Needed: 10,000 a year of a compound gear that makes the first two reductions of a miniature servo, running greased on a fixed 1.5 mm pin, with heights from the 2.6 mm land it rests on. A 10-tooth motor pinion, module 0.15, 20°, profile shift 0.45, stands 4.65 mm away up to 0.6 mm high and must be reduced 5.3:1; a 59-tooth wheel of module 0.15 and shift −1.207 stands 5.5 mm away on the same side, from 0.65 to 1.35 mm, and must be driven at 3.69:1; the next gear on the pin sits at 1.45 mm with 0.08 mm of float, and a 4.5 mm shaft stands 6.35 mm away on the other side. Stall puts 28 mN·m through it, free speed is about 5,100 rpm, and we can't hob below module 0.3.

The ratios give a 53-tooth wheel and a 16-tooth pinion. The wheel is 0.55 mm thick, which leaves 0.1 mm under the neighbouring 59-tooth wheel. At 7.94 mm across it clears the 4.5 mm shaft by 0.13 mm. The pinion carries on to 1.45 mm, where the next gear rests.

Between the pinion's root and the bore there is only 0.32 mm of steel, so a separate wheel could not be pressed on without distorting it. A tool cutting this pinion would also run into the wheel. Both are therefore moulded in one piece from 16MnCr5 powder. The bore is reamed to 1.515 mm, for 0.015 mm of play on the pin.

The wheel's slim teeth get root radii of 0.7 module, about 0.1 mm. Case hardening stops at 0.03 mm, because a deeper case would leave teeth this small no tough core.

The part in CadQuery (millimetres):

```python
"""First gear."""

import math
import cadquery as cq

PRESSURE_ANGLE = 20
THINNING = (0.1, 0.1, 0.06, 0.025)  # of the module, off each tooth; with the play of pin, journals and bearings, 0.8 degree of backlash at the output
MODULE = (0.15, 0.15, 0.2, 0.3)
PINION_TEETH = (10, 16, 9, 10)
WHEEL_TEETH = (53, 59, 45, 31)
PINION_SHIFT = (0.45, 0.45, 0.5, 0.6)
WHEEL_SHIFT = (-0.918, -1.207, 0.033, 0.141)  # what the centres leave for the wheel
PINION_ADDENDUM = (0.85, 0.9, 0.9, 0.88)  # topped to keep a land
WHEEL_ADDENDUM = (0.9, 0.9, 1, 0.92)  # topped to keep the tip clearance
PINION_FILLET, WHEEL_FILLET = 0.38, (0.7, 0.7, 0.5, 0.5)  # root radii, of the module; the first two wheels' slim teeth take the largest
CENTRE_PIN_D = 1.5
GEAR_PLAY = 0.015
FIRST_WHEEL_H = 0.55
FIRST_H = 1.45
BORE_LEAD_IN = 0.05
CENTRE_BORE = CENTRE_PIN_D + GEAR_PLAY


def polar(radius, angle):
    return radius * math.cos(angle), radius * math.sin(angle)


def tip_radius(module, teeth, shift, addendum):
    return module * (teeth / 2 + addendum + shift)


def gear_outline(module, teeth, shift, addendum, root_fillet, thinning, on_left):
    """Involute spur teeth with filleted roots. The left gear of a mesh has a gap toward +X, the right one a tooth toward -X."""
    alpha, step = math.radians(PRESSURE_ANGLE), 2 * math.pi / teeth
    base, root = module * teeth / 2 * math.cos(alpha), module * (teeth / 2 - 1.25 + shift)
    tip, radius = tip_radius(module, teeth, shift, addendum), root_fillet * module
    involute = lambda angle: math.tan(angle) - angle
    half = lambda r: (math.pi / 2 + 2 * shift * math.tan(alpha) - thinning) / teeth + involute(alpha) - involute(math.acos(min(base / r, 1)))
    # The fillet leaves the root circle at the heel and meets the flank at the waist; below the base circle the flank is radial
    centre = root + radius
    waist, heel = math.sqrt(centre**2 - radius**2), half(base) + math.asin(radius / centre)
    if waist > base:
        waist, heel = math.hypot(base, math.sqrt(centre**2 - base**2) - radius), half(centre) + radius / base
    foot, first = max(base, waist), step / 2 if on_left else math.pi
    flank = [foot + (tip - foot) * share for share in (0, 0.15, 0.5, 1)]

    outline = cq.Workplane("XY").moveTo(*polar(root, first - heel))
    for k in range(teeth):
        mid = first + k * step
        outline = outline.radiusArc(polar(waist, mid - half(foot)), radius)
        if waist < foot:
            outline = outline.lineTo(*polar(foot, mid - half(foot)))
        outline = (
            outline.spline([polar(r, mid - half(r)) for r in flank[1:]], includeCurrent=True)
            .threePointArc(polar(tip, mid), polar(tip, mid + half(tip)))
            .spline([polar(r, mid + half(r)) for r in flank[-2::-1]], includeCurrent=True)
        )
        if waist < foot:
            outline = outline.lineTo(*polar(waist, mid + half(foot)))
        outline = outline.radiusArc(polar(root, mid + heel), radius).threePointArc(
            polar(root, mid + step / 2), polar(root, mid + step - heel)
        )
    return outline.close()


def pinion_outline(stage):
    return gear_outline(MODULE[stage], PINION_TEETH[stage], PINION_SHIFT[stage], PINION_ADDENDUM[stage], PINION_FILLET, THINNING[stage], stage != 1)


def wheel_outline(stage):
    return gear_outline(MODULE[stage], WHEEL_TEETH[stage], WHEEL_SHIFT[stage], WHEEL_ADDENDUM[stage], WHEEL_FILLET[stage], THINNING[stage], stage == 1)


result = (
    wheel_outline(0)
    .extrude(FIRST_WHEEL_H)
    .union(pinion_outline(1).extrude(FIRST_H))
    .faces(">Z")
    .workplane(origin=(0, 0, 0))
    .hole(CENTRE_BORE)
    .faces("<Z")
    .edges(cq.selectors.BoxSelector((-1, -1, -0.1), (1, 1, 0.1), boundingbox=True))
    .chamfer(BORE_LEAD_IN)
)
```
